A cup holding a lens iris stands on a ledge in the barrel and must be clamped there, removably, from the rear. Taking the cup's top as datum, its wall runs from 38 to 39.96 mm diameter and stands 0.3 mm above a step in the barrel; an M41 × 0.5 thread begins 0.6 mm behind the datum and runs on for 9 mm. The same part must back up a spring washer inside the cup (34.9 to 37.7 mm across, 4.4 N) and let a 34 mm tube through; 1,000 a year.

Clamping the cup and backing the washer are both jobs for one flat face, so a plain threaded ring does them together. It is turned from free-cutting brass tube, threaded, parted off and blackened.

The 35.5 mm bore passes the 34 mm tube with 0.75 mm to spare all round, and still covers about 0.95 mm of the washer's width. The face reaches out over the cup's wall. As the cup stands proud of the barrel's step, tightening loads the cup and not the step.

At 3.6 mm high, the ring has about 2.7 mm of full thread engaged, or five turns, once the relief in the barrel and its own end chamfer are taken off. The 0.3 mm chamfers help a fine thread to start deep in a bore.

Two notches, 1.5 mm wide and 0.6 mm deep, take a flat key from the rear.

CAD program (OpenSCAD, mm):

```openscad
// Lock ring.

$fn = 192;

EDGE = 0.15;  // broken edges
LEAD = 0.3;  // chamfer where a thread or a fit begins
LOCK_THREAD = 41;  // M41 x 0.5
LOCK_BORE = 35.5;
LOCK_H = 3.6;
NOTCH_W = 1.5;  // two notches for a key
NOTCH_DEEP = 0.6;

module ring() {
    r_out = LOCK_THREAD / 2;
    r_in = LOCK_BORE / 2;

    rotate_extrude()
        polygon([
            [r_in + EDGE, 0],
            [r_out - LEAD, 0],
            [r_out, LEAD],
            [r_out, LOCK_H - LEAD],
            [r_out - LEAD, LOCK_H],
            [r_in, LOCK_H],
            [r_in, EDGE]
        ]);
}

module notches() {
    translate([0, 0, LOCK_H])
        cube([LOCK_THREAD + NOTCH_W, NOTCH_W, 2 * NOTCH_DEEP], center = true);
}

difference() {
    ring();
    notches();
}
```
